- Job: joins a robot's floor plate to its top plate and carries one wheel's bearing housing. Datum: the axle line; y fore and aft, z up.
- Floor plate: its top lies at z -54, with clearance holes for M6 at y ±54 and two 5 mm dowels standing 6 mm proud at y ±34.
- Top plate: its underside lies at z 60, with M6 clearance holes at y ±54.
- Bearing housing: a 61.95 mm barrel passes through, and its flange lies on the inboard face. Six M6 screws on an 82 mm circle, the first at 30°, reach 11 mm past that face.
- Outer shell: its end walls lie on the outboard face and take M4 screws at (±24, 54), (±61, 34) and (±61, -20).
- Both ends of the shell leave a radius of 104 about a point 8 above the axle.
- In a crash, the floor plate turns against it with 272 N m about the axle.
- 20 a year, indoors.

A plain block, 140 x 114 x 12 mm, milled from 6061-T6 plate, meets every neighbour on a flat face.

The thickness comes from the edge threads. M6 in a 12 mm edge leaves 3 mm of metal on each side. In the crash case the screws 108 mm apart pull with 272 / 0.108 = 2.5 kN, so the threads run 14 mm deep. The same 12 mm takes the housing's screws, which reach 11.

The bore is 62 H7 and is cut in the first set-up, because it places the wheel's axis; both its rims are chamfered so that the barrel enters.

In the foot, one dowel seat is round and the other is a slot along y. Together they fix the plate without fighting over the distance between the dowels. The seats are 7 mm deep for 6 mm of dowel, so the plate rests on its foot and not on the pins. The edge holes are tapped in a jig.

CAD program (FreeCAD, mm):

```python
"""Side plate, drawn lying on its inboard face, z = 0. The axle is the z axis, which points outboard; x is the brief's y, and y is its z."""

import math
import FreeCAD as App
import Part
from FreeCAD import Vector

PITCH = {3: 0.5, 4: 0.7, 5: 0.8, 6: 1.0, 8: 1.25, 16: 2.0, 30: 1.5}
CHAMFER = 0.5
DOWEL_D = 5
DOWEL_L = 14
DOWEL_SLOT = 1
TYRE_R = 160
AXLE_Z = TYRE_R
HOUSING_D = 62
FLANGE_CIRCLE = 82
FLOOR_Z = 106
FLOOR_T = 8
TOP_PLATE_Z = 220
SIDE_T = 12
SIDE_HALF = 70
EDGE_SCREW_Y = 54
EDGE_THREAD = 14
DOWEL_Y = 34
END_WALL_SCREWS = [(24, 54), (61, 34), (61, -20)]
BOTH = (1, -1)


def polar(radius, angle):
    return radius * math.cos(math.radians(angle)), radius * math.sin(math.radians(angle))


def circle_of(diameter, count, first=0):
    return [polar(diameter / 2, first + 360 * k / count) for k in range(count)]


def bore(point, way, diameter, depth):
    """A hole from a point, sunk along way."""
    return Part.makeCylinder(diameter / 2, depth, point, way)


def tapped(point, way, size, depth):
    """A blind thread, with its tap drill three pitches deeper."""
    thread = bore(point, way, size, depth)
    drill = bore(point, way, size - PITCH[size], depth + 3 * PITCH[size])
    return thread.fuse(drill).removeSplitter()


def dowel_holes(points, diameter, depth):
    """The seats of two dowels that stand in a line along x, sunk along y: a round hole, and a slot that points at it."""
    r = diameter / 2
    x, y, z = points[1]
    left, right = x - DOWEL_SLOT / 2, x + DOWEL_SLOT / 2
    slot = Part.Wire([
        Part.LineSegment(Vector(left, y, z - r), Vector(right, y, z - r)).toShape(),
        Part.Arc(Vector(right, y, z - r), Vector(right + r, y, z), Vector(right, y, z + r)).toShape(),
        Part.LineSegment(Vector(right, y, z + r), Vector(left, y, z + r)).toShape(),
        Part.Arc(Vector(left, y, z + r), Vector(left - r, y, z), Vector(left, y, z - r)).toShape(),
    ])
    return [bore(points[0], Vector(0, 1, 0), diameter, depth), Part.Face(slot).extrude(Vector(0, depth, 0))]


FLANGE_SCREWS = circle_of(FLANGE_CIRCLE, 6, 30)
SIDE_LOW, SIDE_HIGH, DOWEL_DEPTH = FLOOR_Z - AXLE_Z, TOP_PLATE_Z - AXLE_Z, DOWEL_L - FLOOR_T + 1
SIDE_WALL_SCREWS = [(side * y, z) for side in BOTH for y, z in END_WALL_SCREWS]
SIDE_DOWELS = [Vector(side * DOWEL_Y, SIDE_LOW, SIDE_T / 2) for side in BOTH]


def side_plate_seats():
    """The point of each edge screw, and the way into the plate."""
    return [(Vector(side * EDGE_SCREW_Y, z, SIDE_T / 2), Vector(0, -z, 0)) for side in BOTH for z in (SIDE_LOW, SIDE_HIGH)]


Z = Vector(0, 0, 1)

plate = Part.makeBox(2 * SIDE_HALF, SIDE_HIGH - SIDE_LOW, SIDE_T, Vector(-SIDE_HALF, SIDE_LOW, 0))
plate = plate.cut(bore(Vector(0, 0, 0), Z, HOUSING_D, SIDE_T))
plate = plate.makeChamfer(CHAMFER, [e for e in plate.Edges if isinstance(e.Curve, Part.Circle)])

holes = [bore(Vector(x, y, 0), Z, 6, SIDE_T) for x, y in FLANGE_SCREWS]
holes += [bore(Vector(x, y, 0), Z, 4, SIDE_T) for x, y in SIDE_WALL_SCREWS]
holes += [tapped(point, way, 6, EDGE_THREAD) for point, way in side_plate_seats()]
holes += dowel_holes(SIDE_DOWELS, DOWEL_D, DOWEL_DEPTH)

result = plate.cut(holes)
Part.show(result)
```
